Two corners of a driverless vehicle's base are cut off at 45°, and this part closes one of them, joining the side and end members; 240 a year are needed. The two members are tubes 30 mm wide and 70 mm high with a 3 mm wall, from 30 to 100 mm above the floor, and their mitred ends lie in one upright plane, their outer edges 127 mm apart. It also holds an ultrasonic sensor of 60 g with an M18 body, a 34 mm head outside and a 24 mm nut behind, whose axis stands square to that plane, 120 mm above the floor and 36 mm from the corner's middle towards the side member; a cover begins at 160 mm, a 4 mm gusset meets its outer face at the foot, and the corner must stand occasional knocks.

One flat piece can do both jobs, so I laser-cut it from 4 mm S235, which welds to the frame and is coated with it.

The main field is 118 x 70 mm. It matches the height of the two members and stays about 4.6 mm short of their outer edges on each side, which leaves a ledge for a fillet weld. The ledge is the tube's wall, 4.2 mm wide where it is cut at 45°, so the plate's edge ends 0.4 mm inside it and the weld bridges that slit.

The sensor sits above the members, so the plate grows an ear there, 46 mm wide. Its outer edge is flush with the plate's, and it reaches 143 mm above the floor, 17 mm under the cover. The hole is 18.5 mm, half a millimetre over the thread. Nearly 14 mm of metal remains beside it, and both the 34 mm head and the nut bear fully on the ear. The ear's corners are rounded to 12 mm.

The model, in build123d:

```python
"""Corner plate. The origin lies in the middle of the main field's back face, 65 above the floor; x runs toward the side member, y up and z outward."""

import math
from build123d import *

SILL_H = 70
CORNER = 90
CORNER_T = 4
SENSOR_AT = (36, 55)
SENSOR_EAR = 46
SENSOR_THREAD = 18
CUT = Mode.SUBTRACT


def across(axis, span):
    """The sketch plane at one end of a span along that axis; it looks toward the other end."""
    return {"X": Plane.YZ.offset(span[0]), "Y": Plane.XZ.offset(-span[1]), "Z": Plane.XY.offset(span[0])}[axis]


def boss(d, axis, span, points=((0, 0),), mode=Mode.ADD):
    with BuildSketch(across(axis, span)) as round_:
        with Locations(*points):
            Circle(d / 2)
    extrude(round_.sketch, amount=span[1] - span[0], mode=mode)


def holes(d, axis, span, points=((0, 0),)):
    boss(d, axis, span, points, CUT)


def pad(w, h, r, axis, span, points=((0, 0),), mode=Mode.ADD):
    """Rectangles with round corners; slots where r is half the width."""
    with BuildSketch(across(axis, span)) as shape:
        with Locations(*points):
            if r >= min(w, h) / 2:
                SlotOverall(max(w, h), min(w, h), rotation=90 * (h > w))
            else:
                RectangleRounded(w, h, r)
    extrude(shape.sketch, amount=span[1] - span[0], mode=mode)


with BuildPart() as part:
    pad(round(CORNER * math.sqrt(2)) - 2 * CORNER_T - 1, SILL_H, 2, "Z", (0, CORNER_T))
    pad(SENSOR_EAR, 2 * SENSOR_EAR, 12, "Z", (0, CORNER_T), [(SENSOR_AT[0], SENSOR_AT[1] - SENSOR_EAR / 2)])
    holes(SENSOR_THREAD + 0.5, "Z", (0, CORNER_T), [SENSOR_AT])

result = part.part
```
